- Lid over the battery opening of an outdoor cleaning robot, opened by hand at every battery change.
- Opening: 216 x 251 mm in a flat 1.5 mm cover, corner radius 5 mm. All places below are from its centre.
- Seal: a soft foam frame, 4 mm wide, is glued under the lid and rests on the cover round the opening. It pushes back with about 75 N in all.
- Two hinges at the back: M3 studs 118.5 mm back, at 41 and 63 mm either side.
- Two sealed snap-in latches at the front: bodies 16.8 x 33.8 mm with square corners, 100.5 mm forward and 81 mm either side, made for thin panels.
- Two 12 mm stiffening angles are glued beneath, up to 104 mm either side.
- Sun, dust, rain. Make 300 a year.

The lid must cover the opening with room for its seal. A lap of 7 mm all round gives 230 x 265 mm: the 4 mm foam then sits between the opening and the lid's edge with a little to spare on both sides. The corner radius is 12 mm, the opening's 5 plus the lap, so the lap is even round the corners.

A flat laser-cut blank of 1.5 mm 5052 is enough, because the glued angles keep it straight against the seal's 75 N. It also suits the latches' snap barbs. Folded rims would stiffen it too, but four corners would then need closing.

The latch openings are 17 x 34 mm and keep sharp corners to match the bodies. That leaves 0.1 mm all round, so the coat on their edges must stay thinner than this. Four 3.4 mm holes take the hinge studs; they lie inside the seal, so the studs are set in sealant to keep the rain out. The outer edge is broken by 0.3 mm, as fingers lift it there, and the lid is powder-coated white like a sun shield.

The part in build123d (millimetres):

```python
"""Hatch."""

from build123d import *

UP = (0, 0, 1)
RIGHT = (1, 0, 0)
AFT = (0, 1, 0)
SIDES = (-1, 1)
SKIN = 1.5
CLEAR = {3: 3.4, 4: 4.5, 5: 5.5, 6: 6.6, 8: 9}
EDGE_BREAK = 0.3  # cut edges that a hand meets are brushed to this, on pieces too large to tumble
HATCH_Y0 = 240
HATCH_Y1 = 505
HATCH_W = 230
HATCH_R = 12
HATCH_Y, HATCH_L = (HATCH_Y0 + HATCH_Y1) / 2, HATCH_Y1 - HATCH_Y0
HINGE_X = 52
HINGE_Y = HATCH_Y1
HINGE_STUD_X = 11
HINGE_STUD_Y = 14
LATCH_X = 81
LATCH_Y = 272
LATCH_CUT = (17, 34)


def at(x, y, z, way=UP, spin=0):
    """A place whose z axis points that way."""
    return Plane((x, y, z), x_dir=AFT if way[0] else RIGHT, z_dir=way).location * Rot(0, 0, spin)


def holes(places, d, depth=None):
    with Locations(*places):
        Hole(d / 2, depth)


def break_edges(sheet, t):
    """Both rims of every cut face so far; round holes, the lines where a bend begins and the short edges across the sheet stay."""
    def rim(edge):
        sides = [face.normal_at(edge @ 0.5) for face in sheet.faces() if edge in face.edges()]
        return abs(sides[0].dot(sides[-1])) < 0.01 and abs(edge.length - t) > 0.01 and not edge.is_closed

    chamfer(sheet.edges().filter_by(rim), EDGE_BREAK)


HINGE_STUDS = [s * HINGE_X + k * HINGE_STUD_X for s in SIDES for k in SIDES]
brushed = True

with BuildPart() as hatch:
    with BuildSketch():
        RectangleRounded(HATCH_W, HATCH_L, HATCH_R)
    extrude(amount=SKIN)
    if brushed:
        break_edges(hatch, SKIN)
    with BuildSketch(), Locations(*[(s * LATCH_X, LATCH_Y - HATCH_Y) for s in SIDES]):
        Rectangle(*LATCH_CUT)  # left square, for the latches' barbs
    extrude(amount=SKIN, mode=Mode.SUBTRACT)
    holes([at(x, HINGE_Y - HINGE_STUD_Y - HATCH_Y, SKIN) for x in HINGE_STUDS], CLEAR[3])

result = hatch.part
```
